The pull cord of a prosthetic finger changes direction twice inside its root link, and this part carries it round each bend. The cord is a 1.1 mm polyethylene braid, pulled at up to 160 N and wrapped by up to 116°, so the part sees 272 N.

It turns on a fixed stainless axle, 3.25 mm in diameter, in the middle of a slot 5.1 mm wide. The slot's round pocket has a radius of 3.8 mm about the axle, and the cord must fit in there too. Grease is allowed, but sweat and washing will reach it. Friction matters, because the wearer's wrist supplies the pull. We need 600 a year.

Low friction under 272 N on a stainless axle points to greased brass, turned from bar and tumbled smooth for the braid.

The bore is reamed to 3.3 mm, which leaves 0.05 of play. The outside is 4.76 mm. With the cord on it the radius comes to 2.38 + 1.1 = 3.48 mm, which clears the 3.8 mm pocket by 0.3. That leaves a wall of only 0.73 mm, but the axle backs it where the cord presses.

A length of 4.76 mm gives 0.34 mm of end play in the slot and spreads the load at 272/(3.25 × 4.76) = 18 MPa. The rim is plain, with 0.3 mm chamfers and no groove: a groove would thin the wall, and the slot's sides already keep the cord on.

The model, in OpenSCAD:

```openscad
// Cord roller.

$fn = 96;

eps = 0.01;

lead_in = 0.3;

// 3/16 inch across and 3/16 inch long; runs greased
roller_d = 4.76;
roller_length = 4.76;
roller_bore = 3.3;

module chamfered_cylinder(d, h, c) {
    rotate_extrude()
        polygon([
            [0, -h / 2],
            [d / 2 - c, -h / 2],
            [d / 2, -h / 2 + c],
            [d / 2, h / 2 - c],
            [d / 2 - c, h / 2],
            [0, h / 2]
        ]);
}

module roller() {
    difference() {
        chamfered_cylinder(roller_d, roller_length, lead_in);
        cylinder(d = roller_bore, h = roller_length + 2 * eps, center = true);
    }
}

roller();
```
